Inside a quick release pin, this rod holds two opposed 3 mm balls out to lock it, and lets them sink when a button pushes it 2.5 mm toward the tip. Distances are from the balls' plane, positive toward the button: the rod slides in a 3.6 mm bore from −3.7 mm, which it must not leave, to +33.5 mm, and the button's end face sits at +36.0 mm at rest, with a 2.5 mm seat 5 mm deep in a skirt that can be formed inward. The balls' centres belong 3.25 mm off the axis when locked and no more than 2.45 mm when released, each pressing inward with up to 556 N; a return force of 5.8 to 9.4 N must lift them again without oil, and in an overload the rod should also carry 10 kN of double shear at about +6.4 and +21.4 mm. Yearly need: 20,000, for wet outdoor use.

Ball pressure and the shear share both call for a hard rod, and the wet for a stainless one: 420, turned, hardened, ground and passivated. It may still stain if stored wet.

The 3.5 mm land puts the balls at (3.5 + 3)/2 = 3.25 mm. It is a cylinder, so their pressure can't drive the rod along. It is 1.5 mm long and reaches 0.4 mm past the balls' plane, so a slight knock frees nothing. Pressed, its end is still 0.1 mm inside the bore.

The neck is 1.8 mm, which lets the centres sink to 2.40 mm. Its ramps lie at 30° to the axis. With friction at ramp and hole wall they jam only above tan 30° = 0.58; 45° would jam at 0.41.

Full diameter resumes at +5.0 mm, before the first shear plane, where 10,000/(2 × 9.6) = 520 MPa.

The 2.48 mm stub has a lead-in for the button's seat and a 2.1 mm groove for its skirt to be formed into.

The model, in CadQuery:

```python
"""Spindle. Z = 0 is its tip end, at -1.1 mm from the balls' plane at rest, and +Z runs toward the button.

KNOB_Z, SHANK_L, BUTTON_Z and SPINDLE_Z are heights from the pin's tip, which is at -3.7 mm.
"""

from math import radians, tan
import cadquery as cq

KNOB_Z = 30.2  # a shoulder on the pin's outside; the bore ends STUD_L beyond it
STUD_L = 7
SHANK_L = KNOB_Z + STUD_L
EDGE = 0.2
STROKE = 2.5
SEAT_D = 2.5
BUTTON_Z = SHANK_L + STROKE
SPINDLE_D, SPINDLE_Z = 3.5, 2.6
LAND_L = 1.5  # holds the balls out
NECK_D, NECK_L, RAMP_ANGLE = 1.8, 1.7, 30  # the balls' groove; its ramp lifts them dry without jamming
STUB_D, STUB_L = SEAT_D - 0.02, 3.8  # slips into the button's seat
SWAGE_Z, SWAGE_W, SWAGE_D = 1, 1.2, 2.1  # the stub's groove, which the skirt is swaged into
LEAD_L, LEAD = 0.4, 0.15
SHOULDER_Z = BUTTON_Z - SPINDLE_Z
BALL_TRAVEL = (SPINDLE_D - NECK_D) / 2
RAMP_L = BALL_TRAVEL / tan(radians(RAMP_ANGLE))

r, neck, stub, top = SPINDLE_D / 2, NECK_D / 2, STUB_D / 2, SHOULDER_Z + STUB_L
swage, swage_z = SWAGE_D / 2, SHOULDER_Z + SWAGE_Z
spindle = (
    cq.Workplane("XZ")
    .polyline([
        (0, 0), (r - EDGE, 0), (r, EDGE), (r, LAND_L), (neck, LAND_L + RAMP_L), (neck, LAND_L + RAMP_L + NECK_L),
        (r, LAND_L + 2 * RAMP_L + NECK_L), (r, SHOULDER_Z), (stub, SHOULDER_Z),
        (stub, swage_z), (swage, swage_z), (swage, swage_z + SWAGE_W), (stub, swage_z + SWAGE_W),
        (stub, top - LEAD_L), (stub - LEAD, top), (0, top),
    ])
    .close()
    .revolve(360, (0, 0, 0), (0, 1, 0))
)

result = spindle
```
